- Needed: 500 a year, to close the cable side of a robot's upper arm against chips and fingers (IP40).
- Datum: shoulder axis (0, 0), x forward, z up the arm; y is measured outward from the arm's middle plane.
- It meets a flat metal rim at y = 76. The rim follows arcs of 52 mm round (0, 280), 53.5 mm round (−22, 117), a front hollow of 135 mm round (158, 178) and a back bow of 399.5 mm round (324, 130), all drawn in by 1.5 mm.
- Four M3 threads in the rim, 6 mm deep: (23, 124), (−67.5, 139), (41, 263), (−44, 274).
- A 1 mm foam seal lies between and should be squeezed to 0.7 mm.
- The cable clip inside reaches y = 82. Outside, stay within y = 115.
- It comes off for service and is seen from all sides.

At 500 a year a simple two-part mould pays for a visible cover, and ABS gives a clean surface without paint. The wall is about 2 mm. The sides rise from the rim with draft to y = 87, then a broad bevel runs in to a flat face at y = 100. Both edges of the bevel are rounded at 8 mm outside and 6 mm inside, which keeps the wall even. The inside of the flat face is at 98 mm, 16 mm clear of the clip.

The screws sit in deep wells, so short M3 screws reach the rim and their heads stay below the surface. Each well has a 2.3 mm floor and a 10.4 mm boss round it. Under it, a 6 mm foot stands 0.7 mm proud and lands on the metal. The feet set the foam's squeeze, so tightening a screw a little harder doesn't crush the seal or bend the rim. The ABS sets the limit: tighten to 0.15 N m above the drag of any locking patch, which puts about 250 N on a foot's 19 mm², or 13 MPa. The 1.2 N m usual for M3 in metal would put 104 MPa on it and crush it.

CAD program (build123d, mm):

```python
"""Right arm cover. The cable side is the robot's right, which is -y here: the brief's y = 76 lies at y = -76."""

import math
from functools import cache
from build123d import *

ARM_LENGTH = 280
J3 = (0, ARM_LENGTH)
SLOPE = math.tan(math.radians(1.1))  # draft of patterns and moulds
COVER_WALL, WELL_FLOOR, WELL_D, WELL_BOSS_D = 2, 2.3, 6.6, 10.4  # covers and their screw wells
GASKET = 0.7
COVER_FOOT_D = 6
CLEARANCE = {3: 3.4, 4: 4.5, 5: 5.5, 10: 11}


def spot(up, place, level, tilt=0):
    """A frame whose z points the way "up", at a level on that axis and a place on the two other axes."""
    origin, normal, k = list(place), [0, 0, 0], "XYZ".index(up[1])
    origin.insert(k, level)
    normal[k] = int(up[0] + "1")
    return Rot(0, tilt, 0) * Plane(origin, x_dir=(1, 0, 0) if k else (0, 1, 0), z_dir=normal).location


TUBE_AT = (-22, 117)  # centre of the rim's lower arc
ARM = [(*TUBE_AT, 53.5), (158, 178, -135), (*J3, 52), (324, 130, 399.5)]
ARM_RIM = 76
ARM_HALF = 100
ARM_BEVEL_FROM, ARM_BEVEL = 87, 25
ARM_COVER_SCREWS = [(23, 124), (-67.5, 139), (41, 263), (-44, 274)]


def outline(circles, inset=0.0):
    """The taut line round circles (u, v, radius), anticlockwise, drawn in by inset."""
    ring = [(Vector(u, v), r - inset) for u, v, r in circles]
    normals = [math.atan2((b - a).Y, (b - a).X) - math.acos((ra - rb) / (b - a).length) for (a, ra), (b, rb) in zip(ring, ring[1:] + ring[:1])]
    arcs = []
    for k, (centre, r) in enumerate(ring):
        turn = (normals[k] - normals[k - 1]) % math.tau - (math.tau if r < 0 else 0)
        arcs.append([centre + Vector(math.cos(t), math.sin(t)) * r for t in (normals[k - 1], normals[k - 1] + turn / 2, normals[k])])
    return Wire([edge for a, b in zip(arcs, arcs[1:] + arcs[:1]) for edge in (Edge.make_three_point_arc(*a), Edge.make_line(a[2], b[0]))])


def side_line(circles, y, inset=0.0):
    return Plane.XZ.offset(-y) * outline(circles, inset)


def posts(up, places, d, top, root, slope=2 * SLOPE):
    """Round bosses of diameter d at the level top, which widen toward the level root."""
    height = abs(top - root)
    shape = Solid.make_cone(d / 2 + slope * height, d / 2, height) if slope else Solid.make_cylinder(d / 2, height)
    return [spot(up, place, root) * shape for place in places]


def rods(up, places, d, top, root):
    return posts(up, places, d, top, root, slope=0)


def moulded(skin, room, up, screws, rim, feet=GASKET):
    """The outside of a cover with its screw wells, and its inside with their bosses. Feet under the wells reach through the gasket to the metal."""
    out = int(up[0] + "1")
    inward = {"+": "-", "-": "+"}[up[0]] + up[1]
    with BuildPart() as outside:
        add(skin)
        add(posts(inward, screws, WELL_D, rim + out * WELL_FLOOR, rim + out * 50, SLOPE), mode=Mode.SUBTRACT)
        if feet:
            add(posts(inward, screws, COVER_FOOT_D, rim - out * feet, rim))
        add(rods(inward, screws, CLEARANCE[3], rim - out * feet, rim + out * 5), mode=Mode.SUBTRACT)
    with BuildPart() as inside:
        add(room)
        add(posts(inward, screws, WELL_BOSS_D, rim, rim + out * 50, SLOPE), mode=Mode.SUBTRACT)
    return outside.part, inside.part


def shell(form):
    with BuildPart() as cover:
        add(form[0])
        add(form[1], mode=Mode.SUBTRACT)
    return cover.part


def bevelled(lines, radius):
    """A cover's shape through three lines: its rim, the foot of its bevel and the edge of its flat face."""
    with BuildPart() as lid:
        add(Solid.make_loft(lines, ruled=True))
        fillet([edge for edges in lid.edges().filter_by(Plane.XZ).group_by(Axis.Y)[1:] for edge in edges], radius)
    return lid.part


@cache
def arm_cover_form():
    rim = ARM_RIM + GASKET
    skin, room = (bevelled([side_line(ARM, rim, SLOPE * rim + wall), side_line(ARM, ARM_BEVEL_FROM - 0.6 * wall, SLOPE * ARM_BEVEL_FROM + wall),
                            side_line(ARM, ARM_HALF - wall, ARM_BEVEL + wall / 4)], 8 - wall) for wall in (0, COVER_WALL))
    return moulded(skin, room, "+Y", ARM_COVER_SCREWS, rim)


def make_left_arm_cover():
    return shell(arm_cover_form())


part = make_left_arm_cover()

with BuildPart() as twin:
    add(part)
    mirror(about=Plane.XZ, mode=Mode.REPLACE)

result = twin.part
```
